A video antenna at the tail of a small quadcopter has to stay upright in flight and out of the propellers, whose tips sweep to 11.8 mm from the middle plane on both sides. Taking the foot of the rear standoff as datum (3.5 mm round, 16 mm long between two plates), the antenna's 7.2 mm body starts 11.7 mm behind it and 14.2 mm up and leans back 15°; under the body is a neck 3 mm across and 6 mm long, then a barbed end with the cable. The lower plate has a free 2.2 mm hole 3.6 mm ahead of the standoff, two 1.8 mm battery wires will be tied to the holder, and it should take a sideways knock of 3 N without letting the antenna reach a blade; 20,000 a year.

In a crash the antenna should give way and come back, so I mould the holder in TPU, which also grips without screws. Its sleeve has a 3.3 mm bore and is stretched over the 3.5 mm standoff. A toe with a 2 mm peg drops into the plate's hole and keeps it from turning.

The strut rises at 30° to the antenna. Because TPU is soft, it is made 5.5 mm wide and 4.5 mm high, widest in the direction of the knock. Whether 3 N leaves the antenna clear of the blades is still to be tested. The same strut gives the battery wires a firm place for their tie.

The neck snaps into a 2.8 mm seat made of three U-shaped channels, each 2 mm high, open to the left and the right in turn. Together they surround the neck, yet two mould halves can form them without a core along the leaning axis.

The part in build123d (millimetres):

```python
"""Antenna holder."""

from build123d import *

M2 = 2.0
BUTTON_H = 1.3
PLATE_T = 2.0
STANDOFF_D = 3.5
STANDOFF_L = 16
PLATE_Z = BUTTON_H
DECK_Z = PLATE_Z + PLATE_T
TAIL_POST_Y = 27
ANTENNA_LEAN = 15
ANTENNA_AT = (0, 38.7, 17.5)
STEM_D = 3
HOLDER_D, HOLDER_L, HOLDER_GRIP, STEM_STRAPS = 5.5, 6, 0.2, 3
STRUT_W, STRUT_H, STRUT_RISE = HOLDER_D, 4.5, 30  # from the holder's sleeve to the stem's seat, meant to keep the antenna out of the propellers, which is still to be tested
PEG_D, PEG_Y, PEG_L, TOE_W, TOE_H = M2, 3.6, 1.8, 3, 1.5  # a peg in the bottom plate keeps the holder from turning
TIE_AT = (0, 32.2, 15.4)
ON_BASE = (Align.CENTER, Align.CENTER, Align.MIN)
UNDER_BASE = (Align.CENTER, Align.CENTER, Align.MAX)
ANTENNA = Location(ANTENNA_AT, (-ANTENNA_LEAN, 0, 0))
HOLDER = Location((0, TAIL_POST_Y, DECK_Z))
TIE = Location(TIE_AT, (STRUT_RISE, 0, 0))
STEM_SEAT = HOLDER.inverse() * ANTENNA


def make_stem_channel(k):
    """The stem's seat is three U-shaped channels, one over the other, open to the left and to the right in turn."""
    bore, high, side = STEM_D - HOLDER_GRIP, HOLDER_L / STEM_STRAPS, (-1) ** k
    with BuildPart() as channel:
        with BuildSketch(Plane(STEM_SEAT).offset(-k * high)):
            Circle(bore / 2)
            with Locations((side * HOLDER_D / 2, 0)):
                Rectangle(HOLDER_D, bore)
        extrude(amount=-high)
    return channel.part


channels = [make_stem_channel(k) for k in range(STEM_STRAPS)]
middle, seat, under = (HOLDER.inverse() * TIE).position, STEM_SEAT.position, (STEM_SEAT * Pos(0, 0, -2 * HOLDER_L)).position
with BuildPart() as holder:
    Cylinder(HOLDER_D / 2, STANDOFF_L, align=ON_BASE)
    with Locations(STEM_SEAT):
        Cylinder(HOLDER_D / 2, HOLDER_L, align=UNDER_BASE)
    with BuildSketch(Plane.YZ):
        with Locations(Location((middle.Y, middle.Z), STRUT_RISE)):
            Rectangle(STANDOFF_L, STRUT_H)
        Polygon((0, 0), (under.Y, under.Z), (seat.Y, seat.Z), (0, STANDOFF_L), align=None, mode=Mode.INTERSECT)
    extrude(amount=STRUT_W / 2, both=True)
    with BuildSketch():
        SlotCenterPoint((0, -PEG_Y / 2), (0, 0), TOE_W)
    extrude(amount=TOE_H)
    with Locations((0, -PEG_Y)):
        Cylinder(PEG_D / 2, PEG_L, align=UNDER_BASE)
    Hole((STANDOFF_D - HOLDER_GRIP) / 2)
    add(channels, mode=Mode.SUBTRACT)

result = holder.part
```
